Under the robot's wrist a rotary joint carries power and air to the gripper. Its core turns with the tool, and its housing must stay still with the wrist. Design the piece that holds it.

Measure from the tool axis and the tool face, z up. The wrist gearbox has a flange whose underside is at z = 62, above a 200 mm round case. Two of its M10 screws, on a 228 mm circle at ±15° from your centre line, are free for you. The joint's housing has an upright flat on the same centre line, 140 mm from the axis and 36 mm wide, with an M8 thread at z = −42. Between the two turns a 250 mm disc. Stay within 200 mm of the axis.

Allow 30 N m of drag. The area is hosed down. One per robot, 300 a year.

The piece has to reach from a level face to an upright one around a turning disc, so a strip with one bend is enough. It is 6 mm stainless 304, which needs no paint where water and screw heads would chip it.

The level part lies under the gearbox flange. It is 84 mm wide there to take both M10 screws, and is cut to a 102 mm radius round the case. It narrows to 36 mm, the width of the housing's flat. The leg hangs down with its inner face at 140 mm, so it clears the disc by 15 mm, and its 9 mm hole lies 104 mm below the top.

Drag of 30 N m is about 210 N at the screw. It pushes along the leg's 36 mm width, the stiff way: 210 × 98 / (6 × 36²/6) = 16 MPa. But it also twists the level part, which is only 36 mm wide next to the bend, and this sets the thickness. In a 4 mm strip the twist would give 210 × 102 / (0.31 × 36 × 4²) = 120 MPa of shear, as bad as 208 MPa of tension. 304 yields at about 210 MPa, so that strip would have no margin. At 6 mm the twist gives 210 × 101 / (0.30 × 36 × 6²) = 55 MPa of shear, or 95 MPa of tension, under half of yield. The bend has a 9 mm inner radius, 1.5 times the thickness. Laser cutting and one stroke of the press brake make it, and tumbling dulls the edges beside the cable.

The part in CadQuery (millimetres):

```python
"""Torque arm. Z = 0 is its top face, 62 above the tool face; the Z axis is the tool axis, and X points out to the leg."""

import math
import cadquery as cq

CLEAR = {3: 3.4, 4: 4.5, 5: 5.5, 6: 6.6, 8: 9, 10: 11, 12: 13.5, 16: 17.5, 20: 22, 24: 26}
WRIST_REDUCER = dict(case=200, flange_from=30, case_circle=228)
RECESS = 6


def polar(length, angle):
    return length * math.cos(math.radians(angle)), length * math.sin(math.radians(angle))


FLANGE_THICK = 38
JOINT_DECK = -30
JOINT_BLOCK = 24
STAY_R = 140
STAY_THICK = 6  # the drag twists the strip beside its bend, where 4 would be at the yield point
STAY_WIDE = 36
STAY_TOP = FLANGE_THICK - RECESS + WRIST_REDUCER["flange_from"]
STAY_SCREWS = [polar(WRIST_REDUCER["case_circle"] / 2, a) for a in (15, -15)]
STAY_HOLE = STAY_TOP - JOINT_DECK + JOINT_BLOCK / 2
STAY_DROP = STAY_HOLE + 11


def stay_plan(tip):
    """It lies under two of the wrist reducer's screws, and narrows outward along X."""
    half = [(88, 42), (120, 42), (STAY_R - 12, STAY_WIDE / 2), (tip, STAY_WIDE / 2)]
    outline = [(x, -y) for x, y in half] + half[::-1]
    case = cq.Workplane("XY").circle(WRIST_REDUCER["case"] / 2 + 2).extrude(-STAY_DROP)
    screws = cq.Workplane("XY").pushPoints(STAY_SCREWS).circle(CLEAR[10] / 2).extrude(-STAY_DROP)
    return cq.Workplane("XY").polyline(outline).close().extrude(-STAY_DROP).cut(case).cut(screws)


t, out = STAY_THICK, STAY_R + STAY_THICK
inner, outer = 1.5 * t, 2.5 * t  # bend radii

side = (
    cq.Workplane("XZ")
    .moveTo(80, 0)
    .lineTo(out - outer, 0)
    .tangentArcPoint((out, -outer), relative=False)
    .lineTo(out, -STAY_DROP)
    .lineTo(STAY_R, -STAY_DROP)
    .lineTo(STAY_R, -t - inner)
    .tangentArcPoint((STAY_R - inner, -t), relative=False)
    .lineTo(80, -t)
    .close()
    .extrude(50, both=True)
)
hole = cq.Workplane("YZ", origin=(STAY_R, 0, -STAY_HOLE)).circle(CLEAR[8] / 2).extrude(t)

result = side.intersect(stay_plan(out + 1)).cut(hole)
```
